If a robot joint creeps past its range, the moving link should land on something soft instead of bare casting. One design has to serve three places in each arm, 1,200 a year.

The first seat is a flat ledge on the shoulder, 13.5 mm deep over a length of 110. The second and third are flats in the upper arm's fork, both 116 mm long; the narrower is at least 14 mm deep. The links that land have flat faces at least 67 mm wide, and meet the seats 11 to 14° out of parallel. At the end of its normal range a link still stands at least 5.5 mm off the seat, and the buffer mustn't touch it there. In the fork the link that lands is the forearm, which also rolls about its own axis. Its flats lie 56 mm from that axis and its corners 67, and the 5.5 mm is measured with a flat facing the seat.

The hardest push comes on the shoulder ledge: 330 N m from the motor and up to 160 from the arm's weight, at 115 mm, or 4.3 kN. Only slow overruns count. Expect traces of grease and board dust.

The smallest of the three seats sets the size. The ledge is 13.5 mm deep, so the pad is 12 mm wide. The landing faces are at least 67 mm wide, so it is 60 long, and a flat face covers its whole length. On the shoulder the link comes down about 12° out of parallel, so one long edge takes the load first. With a compression modulus of about 40 MPa, 4.3 kN squeezes that edge by 2 mm, and some 9 of the 12 mm bear: 8 MPa on average and about 16 at the edge. That calls for hard rubber: NBR of 90 Shore A, which also stands grease. About 3 mm of rubber still keeps the link off the casting, but the edge may be marked, so look at the pad after such a landing.

It is 5 mm thick. That leaves at least 0.5 mm to the link at the end of its range, if a flat faces the pad, and still gives some cushion for a slow landing. A fast blow would flatten it, and it isn't meant for one.

With the forearm rolled onto a corner, the fork's two pads would miss that need by themselves. The corner stands 11 mm further out, so it meets the pad about 4 to 5° before the end of the elbow's range, and at the end it would run some 5 mm into the casting itself. No pad thickness cures that, so the controller's designer is asked for a limit: the elbow stays at least 6° short of both ends unless the forearm stands within half a degree of its zero or of half a turn from it, and the forearm doesn't roll away from there while the elbow is nearer. At 6° a corner clears the pad by about 2 mm. Half a degree of roll brings a flat 0.3 mm nearer at the pad's ends (30 mm x sin 0.5°), of the 0.5 mm there. A quarter turn brings flats to the seats too, but it can also turn the deeper of the forearm's two side covers toward the upper arm, and that cover would strike the arm a little under 1° before the folded end of the elbow's range. The pad is drawn for an arm with this limit, which must be in the controller before the arm is released. An overrun onto a corner bears on only some 15 mm of the pad's length and may crush it, so replace the pad after one.

A plain strip is cut from sheet, with 1.5 mm corner radii so that no sharp corner starts to peel. It is glued down, so it needs no holes, and no screw head lies where the link lands.

The part in build123d (millimetres):

```python
"""Arm buffer."""

import math
from build123d import *

UP = (0, 0, 1)
PITCH = {3: 0.5, 4: 0.7, 5: 0.8, 6: 1.0, 8: 1.25, 10: 1.5}
DRILL_POINT = math.tan(math.radians(20))
BUFFER_T = 5
ARM_BUFFER = (60, 12)


def turned(profile):
    """The solid that a closed (radius, z) profile sweeps about z."""
    return Solid.revolve(Face(Wire.make_polygon([(r, 0, z) for r, z in profile])), 360, Axis.Z)


def cut(*solids):
    add(list(solids), mode=Mode.SUBTRACT)


def tapped(*sets):
    """Tapped holes for these screws, with the drilled run-out under the thread."""
    holes = []
    for s in sets:
        r, core = s.d / 2, (s.d - PITCH[s.d]) / 2
        hole = turned([(0, 0.2), (r, 0.2), (r, -s.tap_depth), (core, -s.tap_depth), (core, -s.drill_depth), (0, -s.drill_depth - DRILL_POINT * core)])
        holes += [mouth * hole for mouth in s.mouths]
    cut(*holes)


def plate(blank, thickness, *threads):
    with BuildPart() as sheet:
        extrude(blank, amount=thickness, dir=UP)
        if threads:
            tapped(*threads)
    return sheet.part


def buffer_blank(size):
    with BuildSketch() as blank:
        RectangleRounded(*size, 1.5)
    return blank.sketch


result = plate(buffer_blank(ARM_BUFFER), BUFFER_T)
```
